Vacuum enters a spinning hollow shaft at its rear end, and this coupling joins the shaft to a rotary hose fitting.

All positions are from the shaft's rear end face:
- Shaft: 4.99 mm across, 2 mm bore; two conical dimples, 2.7 mm wide and a quarter turn apart, 1.75 mm ahead of the end
- Seal: 2 × 1 mm O-ring against the end face
- Fitting: M5 × 0.8 stud, 4.3 mm long, tightened over a 0.5 mm flag and a 0.8 mm gasket; the flag lies on the port's face, and anaerobic sealant locks the stud and seals this face
- Encoder cover ahead: 8 mm hole in a wall whose rear face is 6.3 mm ahead, with a rim of 10.8 mm bore reaching back to 4.1 mm ahead
- 500 rpm, 95 kPa vacuum, 6 mN m of drag from the fitting
- Removable for service; 1,500 a year

Everything here is round and small, so it is turned from free-cutting brass, which also threads cleanly for an airtight port.

The 5 mm socket is 9.3 mm deep. Part of that depth is a 7 mm nose that reaches through the cover's hole, which gives the shaft a long hold without lengthening the head. At the bottom a 4.2 mm seat, 0.8 mm deep, squeezes the O-ring by a fifth.

Two M3 cone screws sit in the 10 mm collar, where the wall is 2.5 mm. They are 1.6 mm ahead of the shaft's end and the dimples 1.75 mm, so tightening pulls the adapter forward onto its seal. Being a quarter turn apart, they press the shaft into the opposite wall and take up the play.

The port has 4.2 mm of thread, of which the stud uses 3 mm after flag and gasket. The neck round it is 7 mm across. It has no wrench flats, so the fitting is tightened with the adapter in a collet.

The part in OpenSCAD (millimetres):

```openscad
// Adapter. The port's face is z = 0 and z points ahead; the shaft's rear end face is at z = 6.7.
//
// SHAFT_REAR and the X_ values count along the shaft from the motor's mounting face, which lies ahead.

$fn = 96;
eps = 0.01;

LEAD_IN = 0.3;
M3 = 3;
M5 = 5;
PITCH_M5 = 0.8;
SHAFT_D = 5;
SHAFT_BORE = 2;
SHAFT_REAR = -79.8;
X_ADAPTER = -86.5;
ADAPTER_L = 12;
ADAPTER_D = 10;
ADAPTER_NECK_D = 7;
ADAPTER_NECK_L = 6;
ADAPTER_NOSE_D = 7;
ADAPTER_NOSE_L = 4;  // lengthens the socket into the cover
X_ADAPTER_SCREW = -78.2;
ADAPTER_SCREWS = [180, 270];
PORT_THREAD = 4.2;  // M5 x 0.8 pneumatic port
PORT_DRILL = 5.4;
SEAT_D = 4.2;
SEAT_L = 0.8;

bottom = SHAFT_REAR - X_ADAPTER;
mouth = ADAPTER_L + ADAPTER_NOSE_L;

// A round step on the z axis.
module rod(d, z0, z1) {
    translate([0, 0, z0]) cylinder(d = d, h = z1 - z0);
}

// A place at radius r whose z points away from the shaft.
module radial(r, angle, z = 0) {
    rotate([0, 0, angle]) translate([r, 0, z]) rotate([0, 90, 0]) children();
}

// The outside, with its rims chamfered.
module body() {
    rotate_extrude() polygon([
        [0, 0],
        [ADAPTER_NECK_D / 2, 0],
        [ADAPTER_NECK_D / 2, ADAPTER_NECK_L],
        [ADAPTER_D / 2 - LEAD_IN, ADAPTER_NECK_L],
        [ADAPTER_D / 2, ADAPTER_NECK_L + LEAD_IN],
        [ADAPTER_D / 2, ADAPTER_L - LEAD_IN],
        [ADAPTER_D / 2 - LEAD_IN, ADAPTER_L],
        [ADAPTER_NOSE_D / 2, ADAPTER_L],
        [ADAPTER_NOSE_D / 2, mouth - LEAD_IN],
        [ADAPTER_NOSE_D / 2 - LEAD_IN, mouth],
        [0, mouth]
    ]);
}

difference() {
    body();
    rod(SHAFT_D, bottom, mouth + eps);
    rod(SEAT_D, bottom - SEAT_L, bottom + eps);
    rod(SHAFT_BORE, -eps, bottom + eps);
    rod(M5 - PITCH_M5, -eps, PORT_DRILL);
    rod(M5, -eps, PORT_THREAD);

    // lead-in of the socket
    translate([0, 0, mouth - LEAD_IN])
        cylinder(r1 = SHAFT_D / 2, r2 = SHAFT_D / 2 + LEAD_IN + eps, h = LEAD_IN + eps);

    for (a = ADAPTER_SCREWS)
        radial(0, a, X_ADAPTER_SCREW - X_ADAPTER) rod(M3, 0, ADAPTER_D);
}
```
